The rear deck of a factory vehicle opens over its battery and power electronics. Two equal covers close the opening, and this is one of them.

- Datum: the middle of its place, x along the vehicle, y across.
- Neighbouring deck plates, 4.76 mm thick, end at x = ±370.5. The top must be flush with them, with hairline seams.
- The body's sides lie at y = ±1,040. People brush against that edge.
- It rests on bars, 38 mm wide and running along x, with M6 threads at x = ±330, y = ±624 and ±1,018, bedded in soft sealant.
- Two 50.8 mm square tubes, 1,191 mm long, are welded underneath along y, at x = ±270.
- A person may stand anywhere: 1.5 kN.
- It is taken off by crane, on two M12 eye bolts. No screw head may stand proud.
- 24 a year are needed, for dusty halls.

To be flush, the lid takes its neighbours' thickness: 4.76 mm plate, here structural steel S355, laser-cut to 739 x 2,080 mm. That leaves a 1 mm seam at either end.

The longest free span is between the two tubes, 540 − 51 = 489 mm. A person in the middle bends a strip about as wide as the span: 1,500 × 489 / 4 = 183 N m, or 99 MPa. A seam edge is worse, out at the sides where no tube reaches. There the plate spans 1,018 − 624 − 38 = 356 mm from bar to bar, and the strip is only half as wide as the span: 1,500 × 356 / 4 = 134 N m on 178 mm, or 199 MPa. S355 yields at 355 MPa, so the plate needs no ribs of its own.

Eight holes are countersunk to 13.4 mm for M6 screws. The countersink goes 3.4 mm deep, so it stays within the plate. With its tubes the lid weighs about 69 kg, too much to pry up by hand, so two 13.5 mm holes at y = ±450 take the eye bolts, through to nuts welded on below. When the eye bolts are off, M12 x 16 set screws in the nuts shut the holes flush against dust.

Only the upper edges along the body's sides are rounded, to R4. The two seam edges stay square, since rounding them would open a groove.

The part in FreeCAD (millimetres):

```python
"""Deck lid."""

import FreeCAD as App
import Part
from FreeCAD import Vector

GA11 = 3.04
PL5 = 4.76
CLEAR = {3: 3.4, 4: 4.5, 5: 5.5, 6: 6.6, 8: 9, 10: 11, 12: 13.5, 16: 17.5, 20: 22}
HALF_W = 1040
FRONT_DECK = 850
REAR_DECK = 730
REAR_EDGE = 4
RAMP_X = -425
RAMP_FOOT = 60
RAMP_END = RAMP_X + FRONT_DECK - REAR_DECK
INNER_W = HALF_W - GA11
REAR_WALL = 1236
WEB_Y = 605  # where the inner bars begin, from the middle
HATCH_X = RAMP_END + RAMP_FOOT
LID_GAP = 1
LID_SCREW = 330
LID_RAIL_W = 38.1
LID_LENGTH = (REAR_WALL - HATCH_X - 3 * LID_GAP) / 2
LID_RAIL_YS = (WEB_Y + LID_RAIL_W / 2, INNER_W - LID_RAIL_W / 2)
LID_EYES = [(0, -450), (0, 450)]


def corners(width, height, centre=(0, 0)):
    return [(centre[0] + a * width / 2, centre[1] + b * height / 2) for a, b in ((-1, -1), (1, -1), (1, 1), (-1, 1))]


def holes(points, level, d, depth, sunk):
    """Drilled holes; sunk is the diameter of a countersink."""
    r = d / 2
    side = [(0, -depth), (r, -depth), (r, r - sunk / 2), (sunk / 2, 0), (0, 0), (0, -depth)]
    profile = Part.Face(Part.makePolygon([Vector(x, 0, z) for x, z in side]))
    tool = profile.revolve(Vector(0, 0, 0), Vector(0, 0, 1), 360)
    return [tool.translated(Vector(x, y, level)) for x, y in points]


def make_deck(plate, radius, seams):
    """Rounds the upper edges of a deck's plate, but for those that lie on a seam at one of these x."""
    top = max(plate.Faces, key=lambda face: face.CenterOfMass.z)
    rim = top.OuterWire
    return plate.makeFillet(radius, [edge for edge in rim.Edges if all(abs(edge.CenterOfMass.x - x) > 1 for x in seams)])


LID_POINTS = [p for y in LID_RAIL_YS for p in corners(2 * LID_SCREW, 2 * y)]
LID_JIG = holes(LID_POINTS, PL5, CLEAR[6], PL5, 13.44)

plate = Part.makeBox(LID_LENGTH, 2 * HALF_W, PL5, Vector(-LID_LENGTH / 2, -HALF_W, 0))
eyes = [Part.makeCylinder(CLEAR[12] / 2, PL5, Vector(x, y, 0)) for x, y in LID_EYES]
plate = plate.cut(eyes + LID_JIG)

result = make_deck(plate, REAR_EDGE, [-LID_LENGTH / 2, LID_LENGTH / 2])
Part.show(result)
```
